On the outside of each leg, an exoskeleton needs a link from the shank plate down to the ankle pivot, adjustable to the wearer. Sizes in mm, up from the ankle axis and outward from the foot's middle.

1. Shank plate: seat for the link's outer face at 81 out, in a groove 24.5 wide, with two M5 threads 30 apart. Over 13 settings in steps of 10, the lower thread stands 135 to 255 up.
2. Ankle: a flanged bush, 14 outside, pressed in from the inner side. The link must lie between 58 and 63 out there.
3. Stops: two 8.5 mm screw heads on the foot, 29 from the axis, 44.6° in front of straight down and 39.6° behind. The foot turns 25° toes down and 20° up, plus 1°.
4. Ankle pad, inner side: M3 at 24 and 38 up.
5. Loads: 1,200 N along the leg; 60 N m at the stops.
6. 80 a year.

The two seats lie 18 mm apart sideways, so the link has a crank, and the load bends it there. I cut it from 4.76 mm 42CrMo4, fold it soft and then harden it. Aluminium strong enough for this would crack at the 12 mm inside radius.

The bar is 24 mm wide, to slide in the groove. Sixteen 5.5 mm holes, 10 mm apart from 135 to 285 mm up, give the 13 settings with both screws in. A free hole is the weakest section: 1,200 N x 18 mm on 18.5 x 4.76² / 6 = 70 mm³ gives about 310 MPa. At a stop, 60 N m across the bar's width adds 60,000 N mm / 450 mm³ = 133 MPa at its edges, and the thrust itself adds 14 MPa. That makes about 460 MPa, half of the 900 MPa at which 42CrMo4 yields once hardened and tempered.

The crank lies between 67 and 102 mm up, below the holes and above the pad. Round the 14 mm bush seat the bar widens to an eye of 18 mm radius. The seat is ground after hardening, which would distort it. A 10 mm tail below the eye meets the screw heads at 26° and 21°.

CAD program (CadQuery, mm):

```python
"""Outer bar. X runs down from the ankle axis, so heights above it are negative; Z runs outward from the foot's middle.

SHANK is the distance from knee to ankle at the middle setting; BAR_START, BAR_SCREWS and CRANK_X are measured down from the knee.
"""

import math
import cadquery as cq

FOOT_IN = 61
SHANK = 420
CLEAR = {2: 2.4, 2.5: 2.9, 3: 3.4, 4: 4.5, 5: 5.5, 6: 6.6}
LEAD_IN = 0.4
PLATE_3_16 = 4.76
BAR_W, BAR_FLOOR, BAR_START, BAR_SCREWS, INDEX_PITCH, INDEX_STEPS = 24, 20, 120, (195, 225), 10, 6
CRANK_X, CRANK_ANGLE, CRANK_R, EYE_R, TAIL_R, TAIL_W = 318, 35, 12, 18, 36, 10
ANKLE_SEAT = 14
BAR_OUT = 63  # outer face at the ankle, from the middle of the foot
ANKLE_PAD_SCREWS = (-24, -38)


def sin(degrees):
    return math.sin(math.radians(degrees))


def cos(degrees):
    return math.cos(math.radians(degrees))


CRANK_MID = CRANK_R + PLATE_3_16 / 2
CRANK_SLANT = (BAR_FLOOR + FOOT_IN - BAR_OUT - 2 * CRANK_MID * (1 - cos(CRANK_ANGLE))) / sin(CRANK_ANGLE)
CRANK_L = 2 * CRANK_MID * sin(CRANK_ANGLE) + CRANK_SLANT * cos(CRANK_ANGLE)


def strip(width):
    """The bent strip, before its outline is cut."""
    top, bottom = BAR_FLOOR + FOOT_IN - PLATE_3_16 / 2, BAR_OUT - PLATE_3_16 / 2
    start, end = CRANK_X - SHANK, CRANK_X - SHANK + CRANK_L
    run, drop = CRANK_MID * sin(CRANK_ANGLE), CRANK_MID * (1 - cos(CRANK_ANGLE))
    # stations along the middle of the strip: x, z and downward slope
    stations = [
        (BAR_START - SHANK, top, 0),
        (start, top, 0),
        (start + run, top - drop, CRANK_ANGLE),
        (end - run, bottom + drop, CRANK_ANGLE),
        (end, bottom, 0),
        (TAIL_R, bottom, 0),
    ]
    outer, inner = [
        [(x + way * PLATE_3_16 / 2 * sin(a), z + way * PLATE_3_16 / 2 * cos(a)) for x, z, a in stations]
        for way in (1, -1)
    ]
    return (
        cq.Workplane("XZ")
        .moveTo(*outer[0])
        .lineTo(*outer[1])
        .tangentArcPoint(outer[2], relative=False)
        .lineTo(*outer[3])
        .tangentArcPoint(outer[4], relative=False)
        .lineTo(*outer[5])
        .lineTo(*inner[5])
        .lineTo(*inner[4])
        .tangentArcPoint(inner[3], relative=False)
        .lineTo(*inner[2])
        .tangentArcPoint(inner[1], relative=False)
        .lineTo(*inner[0])
        .close()
        .extrude(width / 2, both=True)
    )


def ankle_bar_outline(index_d, height):
    """The index holes set the shank's length."""
    bar = (
        cq.Workplane("XY")
        .moveTo((BAR_START - SHANK) / 2, 0)
        .rect(SHANK - BAR_START, BAR_W)
        .extrude(height)
        .edges("|Z")
        .fillet(4)
    )
    eye = cq.Workplane("XY").circle(EYE_R).extrude(height)
    # swings between the stops
    tail = cq.Workplane("XY").moveTo(TAIL_R / 2, 0).rect(TAIL_R, TAIL_W).extrude(height).edges("|Z").fillet(3)
    first = BAR_SCREWS[0] - SHANK - INDEX_STEPS * INDEX_PITCH
    last = BAR_SCREWS[1] - SHANK + INDEX_STEPS * INDEX_PITCH
    return (
        bar.union(eye)
        .union(tail)
        .edges("|Z")
        .filter(lambda e: abs(math.hypot(e.Center().x, e.Center().y) - EYE_R) < 0.01)
        .fillet(3)
        .pushPoints([(x, 0) for x in range(first, last + 1, INDEX_PITCH)])
        .circle(index_d / 2)
        .cutBlind(height)
        .pushPoints([(x, 0) for x in ANKLE_PAD_SCREWS])
        .circle(1.5)
        .cutBlind(height)
    )


def make_outer_bar():
    seat = cq.Workplane("XY").circle(ANKLE_SEAT / 2).extrude(100)
    return (
        strip(2 * EYE_R + 2)
        .intersect(ankle_bar_outline(CLEAR[5], 100))
        .cut(seat)
        .faces("<Z")
        .edges("%CIRCLE")
        .filter(lambda e: abs(e.radius() - ANKLE_SEAT / 2) < 0.01)
        .chamfer(LEAD_IN)
    )


result = make_outer_bar()
```
